- Holds an encoder's body against turning, while the body rides on the motor's shaft and follows its run-out and heat growth, a few tenths of a millimetre at most.
- Datum: shaft axis; mm.
- Encoder: two M2.5 threads at (0, ±18), on pads 1 high that stand off its face. Its hub, 14 across, turns in the middle.
- Motor frame: two M3 threads at (±30, 0), in seats that face the encoder and lie level with its pads, but for the tether's own thickness.
- For commutation, the encoder must be adjustable by at least 4 degrees either way before the screws are tightened.
- Room: 39 to each side of the axis.
- It must be stiff in rotation, as any twist is a position error, and soft along the shaft.
- Runs for years at 5000 rpm; 10,000 a year.

Stiff one way and soft the others points to a thin flat spring. It is stamped from 301 spring strip, 0.3 mm thick.

The middle is a square plate, 36.8 mm wide, with a 17 mm bore that clears the hub by 1.5. Along each side a slit 1 mm wide and 32 long frees a pair of struts, each 0.8 wide. Four struts lead to the encoder's pads, and four, square to them, to the frame. Each pair gives way in one direction, so together they follow run-out both ways, while turning loads them along their length.

I estimate 48 N/mm sideways, 2 N/mm along the shaft and 880 N m a radian in rotation, all to be tested. A run-out of 0.05 mm would then load the bearings with 2.4 N.

The feet, 8 x 13 mm, have slots that allow 2.5 mm either way at a radius of 30, or 4.8 degrees.

CAD program (build123d, mm):

```python
"""Tether."""

from build123d import *

CLEARANCE = {2.5: 2.9, 3: 3.4, 4: 4.5}
TETHER_T, TETHER_BORE, TETHER_PAD_D, TETHER_SCREWS, TETHER_SPAN, TETHER_SLOT = 0.3, 17, 6.5, 36, 60, 5
STRUT_W, SLIT_W, SLIT_L, FOOT_SIZE = 0.8, 1, 32, (8, 13)
TETHER_ENDS = [(side * TETHER_SPAN / 2, 0) for side in (1, -1)]
TETHER_HOLES = [(0, side * TETHER_SCREWS / 2) for side in (1, -1)]


def tether_outline():
    """A stiff plate on eight slim struts: four lead to the encoder's pads, and four, square to them, to the feet.
    It takes run-out with 48 N/mm and the shaft's growth with 2 N/mm, and holds against turning with 880 N m a radian."""
    reach, pad = TETHER_SCREWS / 2, TETHER_PAD_D / 2
    with BuildSketch() as slit:
        with Locations((reach, 0)):
            Circle(pad + SLIT_W)
        Rectangle(TETHER_SCREWS - STRUT_W, TETHER_SCREWS, mode=Mode.INTERSECT)
        with Locations((reach - (STRUT_W + SLIT_W) / 2, 0)):
            SlotOverall(SLIT_L, SLIT_W, rotation=90)
        with Locations((reach, 0)):
            Circle(pad, mode=Mode.SUBTRACT)
        fillet([v for v in slit.vertices() if 1 < abs(v.Y) < pad + SLIT_W and abs(abs(v.Y) - pad - SLIT_W) > 0.1], 0.4)
    with BuildSketch() as sketch:
        RectangleRounded(TETHER_SCREWS + STRUT_W, TETHER_SCREWS + STRUT_W, 1.5)
        Rectangle(TETHER_SPAN, TETHER_PAD_D)
        with Locations(*TETHER_HOLES):
            Circle(pad)
        with Locations(*TETHER_ENDS):
            RectangleRounded(*FOOT_SIZE, 1.5)
        fillet([v for v in sketch.vertices() if 1 < min(abs(v.X), abs(v.Y)) < pad + 0.01], 0.6)
        Circle(TETHER_BORE / 2, mode=Mode.SUBTRACT)
        with PolarLocations(0, 4):
            add(slit.sketch, mode=Mode.SUBTRACT)
    return sketch.sketch


with BuildPart() as tether:
    extrude(tether_outline(), amount=TETHER_T)
    with Locations(*TETHER_HOLES):
        Hole(CLEARANCE[2.5] / 2)
    with BuildSketch():  # slots for setting the commutation angle
        with Locations(*TETHER_ENDS):
            SlotCenterToCenter(TETHER_SLOT, CLEARANCE[3], rotation=90)
    extrude(amount=TETHER_T, mode=Mode.SUBTRACT)

result = tether.part
```
